Two steel rods keep wafers from leaving their cassette while it spins, and each needs a soft cover, because wafers may touch only clean, soft plastic. The rod is 8 mm thick and runs parallel to the rotor's axis, 67.9 mm from it, between a disc and a ring whose facing sides are 148 mm apart; its middle lies 70.1 mm from the centre of the 125 mm wafers, which should have 1 to 2 mm of free travel before they meet the cover. Wafers slide in from the ring's end, the rotor reaches 2,600 rpm, and deionised water and nitrogen heat the cover from 20 to as much as 82 °C. The machines take 600 covers a year.

PTFE is soft, clean and unharmed by hot water, and it comes as tube, so the sleeve is sawn to length and only its front end is turned.

It is 12 outside, which leaves 70.1 − 62.5 − 6 = 1.6 to the wafers. The bore is 7.9 on an 8 mm rod, so the sleeve grips and needs no other fixing. I keep the tube closed: at top speed it pulls outward with 0.14 g/mm × 68 mm × (272 rad/s)² = 0.7 N/mm, which could peel a slit sleeve off its rod. The rod is therefore pushed through it on assembly.

The length is 146.5, or 1.5 less than the space. Over 62 K, PTFE grows by about 146.5 × 0.00013 × 62 = 1.2, so the sleeve does not jam against the ring. The front end tapers by 1.5 over 6 of length, so that an incoming wafer which sits high meets a slope and not an edge.

The part in build123d (millimetres):

```python
"""Rod sleeve. A closed tube, through which its rod is pressed; the wafers meet its tapered end."""

from build123d import *

RING_Z = -52
RING_T = 8
DISC_Z = -208
DISC_T = 8
ROD_L = RING_Z - DISC_Z + DISC_T
SLEEVE_D = 12
SLEEVE_BORE, SLEEVE_END, SLEEVE_LEAD = 7.9, 1.5, (1.5, 6)


def outline(points):
    """A face through corners (x, y) or (x, y, radius)."""
    face = Face(Wire.make_polygon([p[:2] for p in points]))
    for x, y, *radius in points:
        if radius:
            face = face.fillet_2d(radius[0], [face.vertices().sort_by_distance((x, y, 0))[0]])
    return face


def turned(profile, mode=Mode.ADD):
    """A profile (radius, z), revolved about z."""
    revolve(Plane.XZ * outline(profile), Axis.Z, mode=mode)


length, r, bore, (depth, lead) = ROD_L - DISC_T - RING_T - SLEEVE_END, SLEEVE_D / 2, SLEEVE_BORE / 2, SLEEVE_LEAD
with BuildPart() as p:
    turned([(bore, 0), (r, 0), (r, length - lead), (r - depth, length), (bore, length)])

result = p.part
```
